Design the member that joins the ankle fork to the shin shell of a worn load frame, and lets the shin be lengthened.

- Datum: centre of the fork's shoulder, where its upright stem begins.
- Stem: 14 mm diameter, 28 mm long, with a 4 mm cross hole from front to rear, 10 mm up.
- Shin shell, in front: its inside is an arc of 76 mm radius, hollow to the rear, whose foremost line is 3.6 mm ahead of the stem's axis. Two M6 bolts come through it at heights 145 and 190, in the fifth and the second hole from the top of a row with 15 mm pitch. Its lower edge is then at height 53. At the shortest setting, one hole further up, the edge is at 38, with a conical relief round the stem's axis: 7 mm in radius at the edge, and 3 mm at height 41.5.
- The shin's padding begins 22.5 mm behind the stem's axis.
- Load: 730 N upward, along a line 68 mm behind the stem. A hard landing doubles it.
- Mud and water, -30 to +50 °C.
- 400 a year.

The load runs 68 mm behind the stem, so this is a beam more than a strut: 730 N x 68 mm = 50 N·m at the socket. Depth is what helps, and there is room for it only towards the calf.

I cast a thin blade, 1.6 mm, that lies in the shin's arc, with two walls behind it, 28 mm over their outsides. They stop 19.5 mm behind the stem, which leaves 3 mm for a plate welded over them. The closed box has about 20,000 mm⁴ and bears some 33 MPa, or 65 MPa in a hard landing; A356-T6 yields at about 165 MPa. Investment casting in A356 gives these walls, and the alloy can be welded before its T6 treatment. The plate needs an upright slot, 14 x 32 mm, with its middle at height 20: it vents the box during welding, drains it in use, and lets a drift reach the stem's cross pin.

The stem prises at its socket with about 2.7 kN (50 N·m over two thirds of 28 mm), and with 5.3 kN in a hard landing. The 29 mm deep socket therefore sits in a round bulge tied to both walls. Behind the stem the metal is deepest at the mouth, where the stem presses to the rear.

Above the lower bolt the box narrows, because the shin shell takes over the bending. A cross rib at the top bears on the shell to both sides. Both bolts have tapped bosses joined to the walls.

CAD program (build123d, mm):

```python
"""Shin tongue."""

from functools import cache
from build123d import *

KNEE_Z = 495
CROWN_Y, CROWN_Z = -68, 189  # ankle tilt pivot
LEAD_IN = 0.4
ROW_PITCH, BOLT_SPAN = 15, 45  # length adjustment
WELD_LAND = 0.8
SHIN_FRONT = -76
SHIN_BED, SHIN_BED_R = 4.4, 76  # its wall at the row of holes, and the flatter arc inside that the tongue lies on
SHIN_BED_CENTRE = SHIN_FRONT + SHIN_BED + SHIN_BED_R
SHIN_TOP_HOLE = -75
FORK_TOP = 26
STEM_D = 14
STEM_L = 28
STEM_PIN_D = 4
STEM_PIN_Z = 10
TONGUE, TONGUE_BOSS_D, TONGUE_BOSS, TONGUE_TIES = 1.6, 19, 34, ((2, 30), (13, 14))  # behind the blade; a tie's depth and height
TONGUE_NUT_Y = 11
TONGUE_NUT_D = 12
TONGUE_HEAD_Z, TONGUE_HEAD_W, TONGUE_HEAD = 206, 36, 3  # a cross rib at its top bears on the shin shell to both sides of the holes
TONGUE_BULGE, TONGUE_BULGE_TOP = ((11.5, 0), (14.5, 10), (15, 19), (13, 29), (8.5, 36.5)), 41  # radius and height
TONGUE_BOX_W = 28
TONGUE_BOX_TIP = 8
TONGUE_BOX_R = 3
TONGUE_BOX_Y = 19.5
TONGUE_EDGE = ((15.5, 0), (32, 66), (32, 76), (20, 105), (15, 150), (15, 180), (21, 198), (21, 210))
AROUND = 120
LOW = (Align.CENTER, Align.CENTER, Align.MIN)


def mirrored(points):
    """A right half, followed by its left half."""
    return [*points, *((-x, y) for x, y in reversed(points) if x)]


def bolt_levels(top_hole):
    """The wearer's setting: the second hole of a row, and the fifth."""
    return top_hole - ROW_PITCH, top_hole - ROW_PITCH - BOLT_SPAN


def front_spot(y, z):
    return Location(Plane((0, y, z), x_dir=(1, 0, 0), z_dir=(0, -1, 0)))


TONGUE_BACK_R = SHIN_BED_R - TONGUE
TONGUE_Z = CROWN_Z + FORK_TOP
SOCKET_DEPTH = STEM_L + 1


def tongue_bolt_spots(y):
    return [front_spot(y, KNEE_Z + z - TONGUE_Z) for z in bolt_levels(SHIN_TOP_HOLE)]


STEM_PIN_SPOT = front_spot(-TONGUE_BULGE[1][0], STEM_PIN_Z)


@cache
def shin_tongue_skin():
    """The origin is the mouth of the socket."""
    with BuildPart() as skin:
        with BuildSketch():
            with Locations((0, SHIN_BED_CENTRE - CROWN_Y)):
                Circle(SHIN_BED_R)
                Rectangle(2 * AROUND, AROUND, align=(Align.CENTER, Align.MAX), mode=Mode.INTERSECT)
        extrude(amount=TONGUE_EDGE[-1][1])
        with BuildSketch(Plane.XZ) as outline:
            Polygon(*mirrored(TONGUE_EDGE), align=None)
            fillet(outline.vertices().filter_by_position(Axis.Y, 20, TONGUE_HEAD_Z), 12)
            fillet([v for end in (0, -1) for v in outline.vertices().group_by(Axis.Y)[end]], 4)
        extrude(amount=AROUND, both=True, mode=Mode.INTERSECT)
        with BuildSketch(Plane.XZ):  # the round bulge that holds the socket
            with BuildLine():
                bulge = Spline(*TONGUE_BULGE, (0, TONGUE_BULGE_TOP))
                Polyline(bulge @ 1, (0, 0), bulge @ 0)
            make_face()
        revolve(axis=Axis.Z)
    return skin.part


def tongue_box_outline(inset):
    """From the front. It narrows above the lower bolt, where the shin shell takes over the bending"""
    lower = tongue_bolt_spots(0)[1].position.Z
    with BuildSketch() as outline:
        Polygon(*mirrored([(TONGUE_BOX_W / 2, 0), (TONGUE_BOX_W / 2, lower), (TONGUE_BOX_TIP / 2, TONGUE_HEAD_Z + TONGUE)]), align=None)
        fillet(outline.vertices(), TONGUE_BOX_R)
        if inset:
            offset(amount=-inset)
    return outline.sketch


@cache
def shin_tongue_room():
    upper, lower = tongue_bolt_spots(TONGUE_NUT_Y)
    with BuildPart() as room:
        with BuildSketch(Plane.XY.offset(-30)):
            with Locations((0, SHIN_BED_CENTRE - CROWN_Y)):
                Circle(TONGUE_BACK_R)
        extrude(amount=TONGUE_EDGE[-1][1] + 60)
        with BuildSketch(Plane.XZ.offset(-TONGUE_BOX_Y)):  # walls of the box
            add(tongue_box_outline(0))
            add(tongue_box_outline(TONGUE), mode=Mode.SUBTRACT)
        extrude(amount=30, mode=Mode.SUBTRACT)
        with BuildSketch(Plane.XZ.offset(-TONGUE_NUT_Y)):  # the upper bolt's boss reaches from wall to wall
            add(tongue_box_outline(TONGUE / 2))
            with Locations((0, upper.position.Z)):
                Rectangle(TONGUE_BOX_W, TONGUE_NUT_D, mode=Mode.INTERSECT)
        extrude(amount=30, mode=Mode.SUBTRACT)
        with Locations(lower):  # the lower bolt's boss, and a web that leads its pull into the walls
            Cylinder(TONGUE_NUT_D / 2, 30, align=LOW, mode=Mode.SUBTRACT)
            Box(TONGUE_BOX_W - TONGUE, 2 * TONGUE, 30, align=LOW, mode=Mode.SUBTRACT)
        with BuildSketch(Plane.XY.offset(TONGUE_HEAD_Z - TONGUE_HEAD)):  # the cross rib
            Polygon(*mirrored([(TONGUE_HEAD_W / 2, -TONGUE_BOX_Y), (TONGUE_HEAD_W / 2, TONGUE_HEAD), (TONGUE, TONGUE_BOX_Y - TONGUE_HEAD)]), align=None)
        extrude(amount=TONGUE_HEAD, mode=Mode.SUBTRACT)
        with Locations((0, 0, WELD_LAND)):
            Cylinder(TONGUE_BOSS_D / 2, TONGUE_BOSS, align=LOW, mode=Mode.SUBTRACT)  # the back of the socket for the fork's stem
            for y, height in TONGUE_TIES:  # tied to both walls, and furthest back at its mouth, where the stem presses on it
                with Locations((0, y)):
                    Box(TONGUE_BOX_W - TONGUE, 30, height, align=(Align.CENTER, Align.MAX, Align.MIN), mode=Mode.SUBTRACT)
    return room.part


with BuildPart() as tongue:
    add(shin_tongue_skin())
    add(shin_tongue_room(), mode=Mode.SUBTRACT)
    with Locations(Rot(180, 0, 0)):
        CounterSinkHole(STEM_D / 2, STEM_D / 2 + LEAD_IN, depth=SOCKET_DEPTH, counter_sink_angle=90)
    with Locations(STEM_PIN_SPOT):
        Hole(STEM_PIN_D / 2)
    with Locations(tongue_bolt_spots(0)):
        Hole(6 / 2)

result = tongue.part
```
